The steel lid of a refrigerated centrifuge must not sweat or let heat into a chamber at 4 °C when the room is at 25 °C. This part insulates it from below, on the flat underside of the lid's liner; a washable sheet 1.5 mm thick will cover it. Measured from the rotor axis at that underside, a loading port of 160 x 156 mm with 30 mm corners lies 135 mm to the rear, and a sight window with a 38 mm flange sits on the axis. The chamber's rubber rim leaves a circle 466 mm across down to 12 mm below the liner, and narrows to 457 mm at 20 mm. The rotor's highest point is 53 mm below. One goes into each of 300 machines a year.

The job is to put still air between cold and steel over as much of the chamber as possible. Closed-cell foam does that without soaking up condensate. It comes as sheet, and a laser cuts the outline in one pass.

I make it 12 mm thick. Over 0.138 m², with foam of 0.035 W/(m K), it passes 0.138 x 0.035 / 0.012 x 21 = 8 W. More thickness would save only a few watts and would push the covering sheet further down into the rubber rim, where it narrows.

The disc is 456 mm across. That leaves 5 mm all round inside the rim, so the lid can swing shut without the foam rubbing. The port has the same 160 x 156 mm and the same corners as the one above, so no step catches what is lowered through it. A 39 mm hole in the middle clears the window's flange and lets the foam lie flat.

The model, in CadQuery:

```python
"""Lid pad. Closed-cell foam under the liner, over the whole chamber.
Its origin is on the rotor axis in the pad's lower face, 12 below the liner's underside; y points to the rear."""

import cadquery as cq

OPENING_R = 30
WINDOW_FLANGE = 38
PORT = (160, 156)
PAD_R = 228
PAD_T = 12
PIVOT_R = 135

window = (
    cq.Workplane("XY")
    .center(0, PIVOT_R)
    .rect(*PORT)
    .extrude(PAD_T)
    .edges("|Z")
    .fillet(OPENING_R)
)

disc = (
    cq.Workplane("XY")
    .circle(PAD_R)
    .circle((WINDOW_FLANGE + 1) / 2)
    .extrude(PAD_T)
    .cut(window)
)

result = disc
```
